This body of a hand corkscrew stands on a wine bottle and carries two levers that lift a ringed stem; sizes run from the stem's axis, level with the lever pivots, which lie 16.4 mm to each side. The stem's 10.6 mm rings slide and turn in it, and its 11.4 mm neck must stop 11 mm up; each lever has a hub 3.7 mm thick and teeth to 13.3 mm radius, rests against the body 14.9 mm out and 49 mm down, and turns on a rivet with a 4.8 mm shank, a 3 mm tail from 6.15 mm behind the head, and 8.2 mm of grip. Below, it holds a plastic liner 25.8 mm across at 58.4 mm down, with a shoulder at 61.4 mm and a 33.4 mm rim at 70.2 mm, and lets 24 mm corks rise 34 mm; each pivot presses down with 232 N, or 350 N in misuse, and 200,000 bright, rustproof bodies are needed yearly.

Guide, pivots and bottle seat must stay in line, so I make them one zinc die casting, polished and chromed. Slides form the bell, the bore and the two forks.

The sleeve is drilled to 10.9 mm, which leaves the rings 0.3 mm of play. Its mouth opens to 11.7 mm, with a cone at the foot that stops the neck.

Each ear is 8.2 mm thick, to suit the rivet. A slot splits it into two cheeks of about 2 mm, so the rivet is held on both sides of the lever. The slot is 3.95 mm wide at the bore and opens outward with only 0.5° of draft. More draft would let the hub rock; this little means that the slides must be kept polished.

Two posts, 24.6 mm apart, let the cork through. They thin from 8.2 mm at the ears to 5.5 mm at the bell. Inside the bell, a 3 mm thick ledge with a 26 mm hole bears on the liner's shoulder and gives it an edge to hook over.

The model, in CadQuery:

```python
"""Frame."""

from math import cos, radians, sin, tan
import cadquery as cq

inside_r = 0.4  # small inside corners of the castings
ring_pitch = 6.6
tooth_step = 30
travel_per_degree = ring_pitch / tooth_step
pivot_x, pivot_z = 16.4, 83.4
pivot_d = 5
raised = 135
sleeve_d, sleeve_top, sleeve_bottom = 13.8, 15.3, -14.3
bore_d, stem_play, core_draft = 10.9, 0.3, 2  # the plate takes 0.1 of the play
ear_r, ear_angle, ear_root, web_bottom, web_blend = 4.8, -58, -6.3, -13.3, 0.8
post_in, post_out, window_r = 12.3, 14.9, 2.2
frame_t, foot_t, frame_draft, frame_edge = 8.2, 5.5, 3, 0.8  # thickness at the forks and at the posts' feet
slot_top = 10.6
slot_w, slot_r, slot_floor, slot_draft = 3.95, 13.8, -10, 0.5  # the plated lever keeps 0.25 of play in the plated fork
tail_hole_d = 3.2
bell_top, bell_step, bell_rim = -58.4, -61, -70.2
bell_top_r, bell_step_r, bell_r, dome_r = 15.2, 15.5, 17.7, 9.5
bead_r, bead_h = 18.3, 1.8
hole_r = 13
ledge, ledge_r, mouth_r, hollow_r = -61.4, 14.3, 16.8, 18
stem_z = 60
ring_t = 3
top_ring = 59
neck_d, neck_bottom, neck_chamfer = 11.4, top_ring + ring_pitch - ring_t / 2, 0.4


def polar(r, angle):
    return r * cos(radians(angle)), r * sin(radians(angle))


def nearest(point):
    return cq.selectors.NearestToPointSelector(point)


def bell_room():
    """Half section of the bell's inside: a dome that leaves a wall of 1 to 1.6, the ledge that bears on the liner, and the hole."""
    hole_foot = (hole_r + (bell_top - ledge) * tan(radians(core_draft)), ledge)
    outline = (
        cq.Workplane("XY")
        .polyline([(mouth_r, bell_rim), (0, bell_rim), (0, bell_top), (hole_r, bell_top), hole_foot, (ledge_r, ledge)])
        .radiusArc((mouth_r, bell_rim), hollow_r)
        .close()
    )
    room = cq.Sketch().face(outline.val())
    for corner in (hole_foot, (ledge_r, ledge)):
        room = room.vertices(nearest(corner)).fillet(inside_r).reset()
    return room


def neck_room():
    """Half section of the sleeve's mouth. The stem's neck lands on the cone at its foot."""
    r = (neck_d + stem_play) / 2
    z = stem_z + neck_bottom + neck_chamfer - raised * travel_per_degree - pivot_z + stem_play / 2
    return cq.Sketch().polygon(
        [
            (0, z - 1),
            (r - 1, z - 1),
            (r, z),
            (r + (sleeve_top - z) * tan(radians(core_draft)), sleeve_top),
            (0, sleeve_top),
            (0, z - 1),
        ]
    )


def fork_slot(reach):
    """The room for the right lever, from the bore outward. It widens for its slide, and its floor follows the teeth."""
    section = cq.Sketch().rect(slot_w - 3 * tan(radians(slot_draft)), 2 * slot_r).vertices().fillet(inside_r).reset()
    slot = (
        cq.Workplane("YZ", origin=(bore_d / 2 - 1.5, 0, slot_top - slot_r))
        .placeSketch(section)
        .extrude(reach, taper=-slot_draft)
    )
    side = (
        cq.Workplane("XZ")
        .moveTo(pivot_x, 0)
        .circle(slot_r)
        .extrude(frame_t, both=True)
        .moveTo(pivot_x + reach / 2, 0)
        .rect(reach, 2 * slot_r)
        .extrude(frame_t, both=True)
        .polyline([(0, slot_floor + 0.5), (pivot_x, slot_floor - 0.5), (pivot_x, sleeve_top), (0, sleeve_top)])
        .close()
        .extrude(frame_t, both=True)
    )
    return slot.intersect(side)


def pivot_holes():
    """The rivet's shank goes through the front cheek of each fork, and its tail through the rear one."""
    holes = cq.Workplane("XZ")
    for d, depth in ((pivot_d, frame_t / 2), (tail_hole_d, -frame_t / 2)):
        holes = holes.pushPoints([(-pivot_x, 0), (pivot_x, 0)]).circle(d / 2).extrude(depth)
    return holes


def frame_body():
    """The frame's outside, before anything is cored or drilled."""
    # webs, ears and posts
    ear_x, ear_z = polar(ear_r, ear_angle)
    ear_end, foot = (pivot_x + ear_x, ear_z), bell_step + 0.6
    right = [ear_end, (post_out, ear_root), (post_out, foot), (post_in, foot), (post_in, web_bottom)]
    left = [(-x, z) for x, z in right]
    outline = (
        cq.Workplane("XY")
        .moveTo(pivot_x, ear_r)
        .lineTo(-pivot_x, ear_r)
        .threePointArc((-pivot_x - ear_r, 0), left[0])
        .polyline(left[1:] + right[::-1], includeCurrent=True)
        .threePointArc((pivot_x + ear_r, 0), (pivot_x, ear_r))
        .close()
    )
    side = cq.Sketch().face(outline.val())
    for (x, z), r in (((post_in, web_bottom), window_r), ((post_out, ear_root), 1), (ear_end, 3)):
        side = side.vertices(nearest((x, z)) + nearest((-x, z))).fillet(r).reset()
    body = cq.Workplane("XZ").placeSketch(side).extrude(frame_t / 2, taper=frame_draft)

    # the posts thin toward the bell
    post_top = web_bottom - window_r - 1
    wedge = (
        cq.Workplane("YZ")
        .polyline([(-frame_t / 2, post_top), (-foot_t / 2, foot), (-frame_t, foot), (-frame_t, post_top)])
        .close()
        .extrude(pivot_x, both=True)
    )
    body = (
        body.cut(wedge)
        .faces()
        .filter(lambda face: face.normalAt().y < -0.9)
        .edges()
        .filter(lambda edge: abs(edge.Center().z - post_top) > 0.01)
        .fillet(frame_edge)
    )
    body = body.mirror("XZ", union=True)

    # sleeve
    sleeve = (
        cq.Sketch()
        .polygon(
            [
                (0, sleeve_bottom),
                (bore_d / 2, sleeve_bottom),
                (sleeve_d / 2, sleeve_bottom + 0.15),
                (sleeve_d / 2, sleeve_top - 0.1),
                (neck_d / 2 + 0.3, sleeve_top),
                (0, sleeve_top),
                (0, sleeve_bottom),
            ]
        )
        .vertices(nearest((sleeve_d / 2, sleeve_top)))
        .fillet(0.6)
        .reset()
    )
    body = body.union(cq.Workplane("YZ").placeSketch(sleeve).revolve(360, (0, 0, 0), (0, 1, 0)))
    # the edges where the webs run into the sleeve
    blend_x = sleeve_d / 2 + 0.5
    body = body.edges(
        cq.selectors.BoxSelector(
            (-blend_x, -frame_t, web_bottom - 0.5), (blend_x, frame_t, ear_r + 0.5), boundingbox=True
        )
    ).fillet(web_blend)

    # bell: collar, dome and bead
    bead_top, bead_foot = (bell_r, bell_rim + bead_h), (bell_r + 0.1, bell_rim)
    outline = (
        cq.Workplane("XY")
        .polyline(
            [
                bead_foot,
                (0, bell_rim),
                (0, bell_top),
                (hole_r, bell_top),
                (bell_top_r, bell_top - 0.15),
                (bell_step_r, bell_step),
            ]
        )
        .radiusArc(bead_top, dome_r)
        .threePointArc((bead_r, bell_rim + bead_h / 2), bead_foot)
        .close()
    )
    bell = cq.Sketch().face(outline.val()).vertices(nearest((bell_top_r, bell_top))).fillet(0.4).reset()
    return body.union(cq.Workplane("XZ").placeSketch(bell).revolve(360, (0, 0, 0), (0, 1, 0)))


frame = frame_body()
for room in (bell_room(), neck_room()):
    frame = frame.cut(cq.Workplane("XZ").placeSketch(room).revolve(360, (0, 0, 0), (0, 1, 0)))
frame = frame.cut(cq.Workplane("XY").cylinder(3 * sleeve_top, bore_d / 2))
slot = fork_slot(pivot_x + ear_r)
frame = frame.cut(slot).cut(slot.rotate((0, 0, 0), (0, 0, 1), 180))
frame = frame.cut(pivot_holes())

result = frame
```
